Design the through shaft of a piston pump that runs at 3,000 rpm. Positions are from the mounting flange's face, rearward positive. A motor hub drives a 13-tooth spline that ends at -41 mm; a seal lip runs on 22 mm between -2.4 and 3.6. The front bearing cone has a 25 mm bore and its rear face at 26.25. The cylinder barrel and a ball guide slide on from behind, on a 17-tooth spline between 51 and 82. The rear cone, 20 mm bore, lies from 130 to 145 with a 1.5 mm shim before it, and must come off by hand. A coupling on nine teeth drives a second pump, whose own shaft begins at 172; its set screw stands at 156.3. All splines are 16/32 pitch, 30°. Torque is 165 N m in front and 40 at the back, and the pistons push sideways with 7.3 kN at 64. We need 3,000 a year.

Bending rules the middle. With the bearings' centres at about 18 and 137 mm, 7.3 kN at 64 gives 206 N m, or 141 MPa at the barrel spline's 24.6 mm root. Torsion rules the ends: 144 MPa in the 18 mm relief behind the drive teeth, and 127 MPa in the 11.7 mm rear neck. Hardened 42CrMo4 suits both.

The shaft is turned from bar, the splines are hobbed, and journals and seal land are ground after hardening. A 30 mm collar stops the front cone. The 24.5 mm waist is just under the barrel spline's root, so the barrel slides on freely. The drive spline's tips measure 21.8 mm and pass through the seal.

The front journal is 0.012 mm over its bore for a press; the rear is 0.01 mm under, for a push fit. The rear neck gives the set screw a place clear of the teeth. The drive end has a 1/4-20 thread.

The model, in build123d:

```python
"""Shaft."""

from math import acos, cos, degrees, pi, radians, sin, tan
from build123d import *

CUT = Mode.SUBTRACT
BASE = (Align.CENTER, Align.CENTER, Align.MIN)


def polar(radius, angle):
    return radius * cos(radians(angle)), radius * sin(radians(angle))


FRONT_BEARING, FRONT_Z = (25, 52, 16.25, 15, 13), 10
REAR_BEARING, REAR_Z, SHIM = (20, 42, 15, 15, 12), 145, (20, 28, 1.5)
MODULE, DRIVE_SPLINE = 25.4 / 16, (13, 18.2, 21.8)
BARREL_SPLINE, REAR_SPLINE = (17, 24.6, 28.2), (9, 11.9, 15.5)
SHAFT_TIP, SHOULDER_Z, LAND_D, COLLAR_D, WAIST_D = -41, -8, 22, 30, 24.5  # collar and waist
DRIVE_TEETH, BARREL_TEETH, REAR_TEETH = (SHAFT_TIP, -16), (47, 82), (159, 171)
SPLINES = {DRIVE_SPLINE: DRIVE_TEETH, BARREL_SPLINE: BARREL_TEETH, REAR_SPLINE: REAR_TEETH}
END_THREAD, END_PITCH, END_DEPTH = 6.35, 1.27, 16  # 1/4-20 UNC
SPLINE_PLAY = 0.15
PRESS = 0.012
PUSH_FIT = 0.01
COLLAR_FACE, SHIM_Z = FRONT_Z + FRONT_BEARING[2], REAR_Z - REAR_BEARING[2] - SHIM[2]


def shaft_outline():
    """Drive end, from the tip to the collar, and rear end."""
    front, rear = (FRONT_BEARING[0] + PRESS) / 2, (REAR_BEARING[0] - PUSH_FIT) / 2
    (relief, drive), (_, barrel), (neck, tail) = ((root / 2 - 0.1, tip / 2) for _, root, tip in SPLINES)
    (_, z0), (z1, z2), (z3, z4) = SPLINES.values()
    land, collar, waist = LAND_D / 2, COLLAR_D / 2, WAIST_D / 2
    return ([(drive - 1.5, SHAFT_TIP), (drive, SHAFT_TIP + 1.5), (drive, z0 - 2), (relief, z0), (relief, SHOULDER_Z - 1), (relief + 1, SHOULDER_Z, 1),
             (land - 0.8, SHOULDER_Z), (land, SHOULDER_Z + 2.5), (land, FRONT_Z - 3), (front, FRONT_Z + 0.5), (front, COLLAR_FACE), (collar, COLLAR_FACE)],
            [(collar, COLLAR_FACE + 3), (waist, COLLAR_FACE + 9), (waist, z1), (barrel, z1 + 3), (barrel, z2 - 3), (waist, z2), (waist, SHIM_Z),
             (rear, SHIM_Z), (rear, REAR_Z), (rear - 0.6, REAR_Z + 1), (neck + 1.5, REAR_Z + 1), (neck, REAR_Z + 2.5, 1.5), (neck, z3),
             (tail, z3 + 2), (tail, z4 - 0.5), (tail - 0.5, z4)])


def trace(outline):
    for a, b in zip(outline, outline[1:]):
        RadiusArc(a[:2], b[:2], b[2]) if len(b) > 2 else Line(a[:2], b[:2])


def turned(outline, mode=Mode.ADD):
    """Revolves all that lies between the outline and the Z axis."""
    with BuildSketch(Plane.XZ, mode=Mode.PRIVATE) as section:
        with BuildLine():
            trace([(0, outline[0][1]), *outline, (0, outline[-1][1]), (0, outline[0][1])])
        make_face()
    revolve(section.sketch, Axis.Z, mode=mode)


def holes(mouths, along, d, depth, thread=0, thread_depth=0):
    """Holes along one way; a tapped length is drawn at the thread's size."""
    with Locations(*[Plane(mouth, z_dir=along) for mouth in mouths]):
        Cylinder(d / 2, depth, align=BASE, mode=CUT)
        if thread:
            Cylinder(thread / 2, thread_depth, align=BASE, mode=CUT)


def tapped(mouths, along, d, pitch, depth):
    holes(mouths, along, d - pitch, depth + 3.5 * pitch, d, depth)


def spline_points(spline, inner=False, steps=2):
    """Points from root to tip of each involute flank, all round; a hub has play on flanks and diameters."""
    teeth, root, tip = spline
    pitch, play = MODULE * teeth, SPLINE_PLAY if inner else 0
    low, high = (pitch - MODULE, tip + 0.4) if inner else (root, tip)
    sizes = [low + (high - low) * k / steps for k in range(steps + 1)]

    def half(d):
        pressure = acos(min(pitch * cos(pi / 6) / d, 1))
        return degrees((pi / 2 + play / MODULE) / teeth + tan(pi / 6) - pi / 6 - tan(pressure) + pressure)
    return [[polar(d / 2, (k + 0.5) * 360 / teeth + side * half(d)) for d in sizes[::-side]] for k in range(teeth) for side in (-1, 1)]


def spline_section(spline, inner=False):
    flanks = spline_points(spline, inner)
    with BuildSketch(mode=Mode.PRIVATE) as section:
        with BuildLine():
            for flank, following in zip(flanks, flanks[1:] + flanks[:1]):
                ThreePointArc(*flank)
                RadiusArc(flank[-1], following[0], -Vector(flank[-1]).length)
        make_face()
    return section.sketch


with BuildPart() as shaft:
    turned(sum(shaft_outline(), []))
    for spline, (z0, z1) in SPLINES.items():
        with BuildSketch(Plane.XY.offset(z0)):
            Circle(COLLAR_D / 2)
            add(spline_section(spline), mode=CUT)
        extrude(amount=z1 - z0, mode=CUT)
    tapped([(0, 0, SHAFT_TIP)], (0, 0, 1), END_THREAD, END_PITCH, END_DEPTH)
    turned([(4.3, SHAFT_TIP), (2, SHAFT_TIP + 4)], CUT)

result = shaft.part
```
